A warehouse robot's chassis rests on two rocking wheel carriers. Each carrier turns on a level 25 mm pin, and a pair of these parts holds the pin's ends in the chassis. 480 are needed a year.

Measured from the pin's axis:
- The carrier's hub between the pair needs 74 mm from inner face to inner face.
- The chassis offers two upright cross walls of 4 mm steel. Their middles are 66 and 174 mm behind the pin.
- On the outer part of each pair, a keeper plate is held by two M6 screws, 14 mm ahead of and behind the pin and 22 mm below it.
- Worst load on one part: 3.2 kN upward at rest, 4.8 kN over floor joints.
- The two pin holes must line up after the chassis is welded.

The pin sits ahead of both walls, so the part is a cantilever. A tail through both walls takes the bending as a pair of forces 108 mm apart, instead of leaving it to one weld.

It is a flat 6 mm plate of S235, laser-cut. The head is 70 mm high round the pin. The tail is 44 mm high, and the shoulder between them stops against the front wall and sets the pin's distance. At that shoulder, 4.8 kN × 64 mm on a section of 6 × 44 mm gives 159 MPa, below the steel's 235.

The pin bears on 25 × 6 mm, at 32 MPa. Welding moves the plates, so each pair is reamed in line afterwards. A pin's hole cut at its full 25 mm would leave the reamer nothing to true, so it is cut at 24 mm; reaming to 25 mm then makes good up to 0.5 mm of shift in each plate. All four get the keeper's holes, so one part serves inside and outside, left and right.

The part in OpenSCAD (millimetres):

```openscad
// Cheek. Its tail passes through both bulkheads.
//
// Drawn lying flat, with the pin's axis along z through the origin: x points ahead, y up.
// PIVOT_Y and BULKHEAD_YS are measured forward from the robot's middle.

$fn = 96;

SIDES = [-1, 1];
BULKHEAD_T = 4;
PIVOT_Y = 300;
PIVOT_D = 25;
PIVOT_REAMING = 1; // left in the pin's hole, which is reamed to PIVOT_D in line with its twin after welding
CHEEK_T = 6;
CHEEK_H = 70;
CHEEK_TAIL = 44;
CHEEK_FRONT = 30;
CORNER_R = 12;
KEEPER_SCREW = [14, -22];
KEEPER_SCREW_D = 6;
BULKHEAD_YS = [126, 234];

eps = 0.01;

tail = BULKHEAD_YS[0] - BULKHEAD_T / 2 - PIVOT_Y;
shoulder = BULKHEAD_YS[1] + BULKHEAD_T / 2 - PIVOT_Y;

module holes(points, d) {
    for (p = points)
        translate(p) circle(d = d);
}

KEEPER_HOLES = [for (s = SIDES) [s * KEEPER_SCREW[0], KEEPER_SCREW[1]]];

module outline() {
    // head, rounded at its front corners
    hull() {
        translate([shoulder, -CHEEK_H / 2])
            square([CHEEK_FRONT - CORNER_R - shoulder, CHEEK_H]);
        for (s = SIDES)
            translate([CHEEK_FRONT - CORNER_R, s * (CHEEK_H / 2 - CORNER_R)])
                circle(CORNER_R);
    }
    // tail
    translate([tail, -CHEEK_TAIL / 2])
        square([shoulder - tail + eps, CHEEK_TAIL]);
}

module cheek() {
    linear_extrude(CHEEK_T)
        difference() {
            outline();
            holes([[0, 0]], PIVOT_D - PIVOT_REAMING);
            holes(KEEPER_HOLES, KEEPER_SCREW_D);
        }
}

cheek();
```
